Needed: the shaft of a small flywheel that runs at 20,000 rpm, and at 24,000 at most. All positions are along the shaft from the wheel's mid-plane.

Two ball bearings with 5 mm bores have their inner faces at −31.5 and +31.5, and are 5 wide. The wheel's bore is 8, from −12.5 to 22. The motor's bell, also with a bore of 8 and a 0.5 chamfer where that bore opens towards the motor, lies against the wheel from −14.5 to −12.5. Wheel and bell have to be clamped together endways and run true. The motor's fixed part has a bore of 8.7 and its coils end at −16.8. When the gyroscope is turned, each bearing pushes sideways with up to 300 N, and because the shaft spins, that load reverses with every turn. We make 10 a year.

Bending that reverses at every turn makes this a fatigue part. It is turned from 42CrMo4, quenched and tempered, and its three seats are ground.

A collar 11 across and 1.5 thick fits between coils and bell. Bell and wheel go on from the other end, over a seat of 8.02 that centres both with a light press, and a nut on an M8 × 1 thread clamps them to the collar.

Towards the motor the shaft stays 7.5 thick, with 0.6 of air in the motor's bore. The collar has a 1.5 fillet on that side and 0.5 on the other, where the bell's chamfer clears it.

Plain bending is highest in the round-bottomed relief before the thread, 6.6 across. There 300 N × 15 mm / 28 mm³ gives 160 MPa. The groove raises this about 1.7 times, to some 270 MPa, against an endurance limit of 375. The thread beside it is sharper: at the nut's inner face 300 N × 12 mm / 30 mm³ gives about 120 MPa, and a cut thread can raise that more than three times, past the limit, if the shaft bends alone. So the nut has to stay tight, for then the wheel's hub takes most of the bending there: it is tightened to 6 N m and set with threadlocker. At the 5 mm journals the lever is only 2.5 mm, and the stress about 61 MPa. Sharp corners at their shoulders, though, are what a grinding wheel cannot leave and a fatigue part should not have. So each journal meets its shoulder in a fillet of 0.2, which the bearings' 0.3 corners clear; the peak there is about 130 MPa.

The part in build123d (millimetres):

```python
"""Spin shaft."""

import math
from build123d import *

EDGE = 0.3
WHEEL_BOSS_S = -12.5
SEAT_D, SEAT_TIGHT, SHAFT_D, COLLAR_D, COLLAR_T = 8, 0.02, 7.5, 11, 1.5
NECK_R, SEAT_R = 1.5, 0.5  # fillets at the collar, where 300 N on a bearing gives 180 and 205 MPa against an endurance limit of 375
THREAD_S = 30
RELIEF_D = 6.6
RELIEF_S = (18, 21)
RELIEF_R = 1
SPIN_BEARING, SPIN_BEARING_S, JOURNAL_TIGHT = (5, 16, 5), 31.5, 0.003  # 625-2Z C3: C 1730 N, C0 670 N
JOURNAL_R = 0.2  # fillets at the journals' shoulders, under the bearings' 0.3 corners; 300 N on a bearing gives 130 MPa there
SPIN_BELL_T = 2
COLLAR_S = WHEEL_BOSS_S - SPIN_BELL_T
SHAFT_END = SPIN_BEARING_S + SPIN_BEARING[2]


def broken(corners):
    """The points of a section; a third number at a corner is its chamfer."""
    points = []
    for before, corner, after in zip([corners[-1], *corners], corners, [*corners[1:], corners[0]]):
        if len(corner) == 2:
            points.append(corner)
            continue
        for other in (before, after):
            share = corner[2] / math.dist(corner[:2], other[:2])
            points.append(tuple(a + (b - a) * share for a, b in zip(corner[:2], other)))
    return points


def section(corners):
    """Half the section of a turned piece, from corners (radius, z)."""
    with BuildSketch(Plane.XZ) as sketch:
        with BuildLine():
            Polyline(broken(corners), close=True)
        make_face()
    return sketch.sketch


def middle(span):
    return (span[0] + span[1]) / 2


def extent(span):
    return span[1] - span[0]


def shaft_section(stock=0):
    """The spin shaft without its fillets and relief, with so much grinding stock on its three seats."""
    journal, seat, relief = (SPIN_BEARING[0] + JOURNAL_TIGHT) / 2 + stock, (SEAT_D + SEAT_TIGHT) / 2 + stock, middle(RELIEF_S)
    return [(0, -SHAFT_END), (journal, -SHAFT_END, EDGE), (journal, -SPIN_BEARING_S), (SHAFT_D / 2, -SPIN_BEARING_S), (SHAFT_D / 2, COLLAR_S - COLLAR_T),
            (COLLAR_D / 2, COLLAR_S - COLLAR_T), (COLLAR_D / 2, COLLAR_S), (seat, COLLAR_S), (seat, relief), (SEAT_D / 2, relief), (SEAT_D / 2, THREAD_S),
            (RELIEF_D / 2, THREAD_S + (SEAT_D - RELIEF_D) / 2), (RELIEF_D / 2, SPIN_BEARING_S), (journal, SPIN_BEARING_S), (journal, SHAFT_END, EDGE), (0, SHAFT_END)]


with BuildPart() as part:
    revolve(section(shaft_section()), Axis.Z)
    for s, radius in ((COLLAR_S - COLLAR_T, NECK_R), (COLLAR_S, SEAT_R), (-SPIN_BEARING_S, JOURNAL_R), (SPIN_BEARING_S, JOURNAL_R)):
        fillet(part.edges().filter_by_position(Axis.Z, s - 0.01, s + 0.01).filter_by(GeomType.CIRCLE).sort_by(SortBy.RADIUS)[0], radius)
    with BuildSketch(Plane.XZ), Locations((RELIEF_D / 2 + RELIEF_R, middle(RELIEF_S))):
        SlotOverall(extent(RELIEF_S), 2 * RELIEF_R, rotation=90)
    revolve(axis=Axis.Z, mode=Mode.SUBTRACT)

result = part.part
```
